- First gear in three small drives of a toy; 60,000 a year.
- Driven by a single-start brass worm, module 0.5, 5 mm pitch diameter, 5.7° lead. The worm's axis lies at z = 0, 9.5 from the gear's axis. One turn takes 28 turns of the worm.
- Drives, in two of them, a 34-tooth gear at 11.4 centres, teeth from z = 3.0 to 5.5. In the third, a 48-tooth gear at 14.9, teeth from z = -7.2 to -2.6. Both have module 0.5, 20° and a profile shift of -0.3.
- Turns on a fixed 2 mm steel pin, between stops at z = -1.65 and 6.65; in the third drive at -6.65 and 1.65.
- Worst torque: 0.1 N m, in the third drive.
- Greased, closed in, has to be quiet.

Three drives want one gear, and the stops show how: the third drive is the first one upside down. A 28-tooth wheel, 3 mm wide and centred on the worm, carries a 12-tooth pinion 5 mm long on one side. Turned over, the pinion still covers 3.9 mm of the 48-tooth gear.

At 0.1 N m the pinion's tooth sees 0.1 / 0.003 = 33 N. Over 3.9 mm at module 0.5, with a form factor of about 2.5, that is 42 MPa, which acetal bears. A profile shift of +0.3 thickens the roots of so small a pinion and matches the mates' -0.3.

Acetal runs quietly on brass and steel. The wheel's teeth are straight although the worm has a 5.7° lead, so the whole gear leaves the mould in one straight pull. The price is a small contact patch. The bore is 2.15 mm, chamfered at both ends.

The part in FreeCAD (millimetres):

```python
"""Worm wheel."""

import math
import FreeCAD as App
import Part
from FreeCAD import Vector

PLAY = 0.1
LEAD_IN = 0.3
MODULE, PRESSURE_ANGLE, THINNING, SHIFT = 0.5, 20, 0.05, 0.3
PINION_TEETH = 12
WORM_WHEEL_TEETH = 28
GEAR_BORE = 2.15
WORM_WHEEL_Z = (-1.5, 1.5, 6.5)     # underside, top of the wheel, top of the pinion; in the third drive the gear lies the other way up


def polar(radius, degrees):
    return Vector(radius * math.cos(math.radians(degrees)), radius * math.sin(math.radians(degrees)), 0)


def bore(d, start, end):
    return Part.makeCylinder(d / 2, end - start, Vector(0, 0, start))


def lead_in(d, mouth, way, size=LEAD_IN):
    """The countersink at the mouth of a hole, which runs that way along Z."""
    return Part.makeCone(d / 2 + size, d / 2 - PLAY, size + PLAY, Vector(0, 0, mouth), Vector(0, 0, way))


def toothed(teeth, shift):
    """An involute gear's section, with a tooth on +X."""
    angle, pitch = math.radians(PRESSURE_ANGLE), MODULE * teeth / 2
    base, root, tip = pitch * math.cos(angle), pitch - MODULE * (1.25 - shift), pitch + MODULE * (min(1 + shift, 1.2))

    def involute(a):
        return math.tan(a) - a

    def half(r):
        return math.degrees((MODULE * (math.pi / 2 + 2 * shift * math.tan(angle)) - THINNING) / (2 * pitch)
                            + involute(angle) - involute(math.acos(min(base / r, 1))))

    def point(r, side, k):
        return polar(r, 360 * k / teeth + side * half(r))

    foot, edges = max(base, root + 0.05), []
    flank = (foot, (2 * foot + tip) / 3, tip)
    for k in range(teeth):
        curves = [
            Part.LineSegment(point(root, -1, k), point(foot, -1, k)),
            Part.Arc(*[point(r, -1, k) for r in flank]),
            Part.Arc(point(tip, -1, k), point(tip, 0, k), point(tip, 1, k)),
            Part.Arc(*[point(r, 1, k) for r in flank[::-1]]),
            Part.LineSegment(point(foot, 1, k), point(root, 1, k)),
            Part.LineSegment(point(root, 1, k), point(root, -1, k + 1)),
        ]
        edges += [curve.toShape() for curve in curves]
    return Part.Face(Part.Wire(edges))


low, middle, top = WORM_WHEEL_Z
wheel = toothed(WORM_WHEEL_TEETH, 0).translated(Vector(0, 0, low)).extrude(Vector(0, 0, middle - low))
pinion = toothed(PINION_TEETH, SHIFT).translated(Vector(0, 0, middle)).extrude(Vector(0, 0, top - middle))
gear = wheel.fuse(pinion).removeSplitter()
for tool in (bore(GEAR_BORE, low, top), lead_in(GEAR_BORE, low, 1), lead_in(GEAR_BORE, top, -1)):
    gear = gear.cut(tool)

result = gear.removeSplitter()
Part.show(result)
```
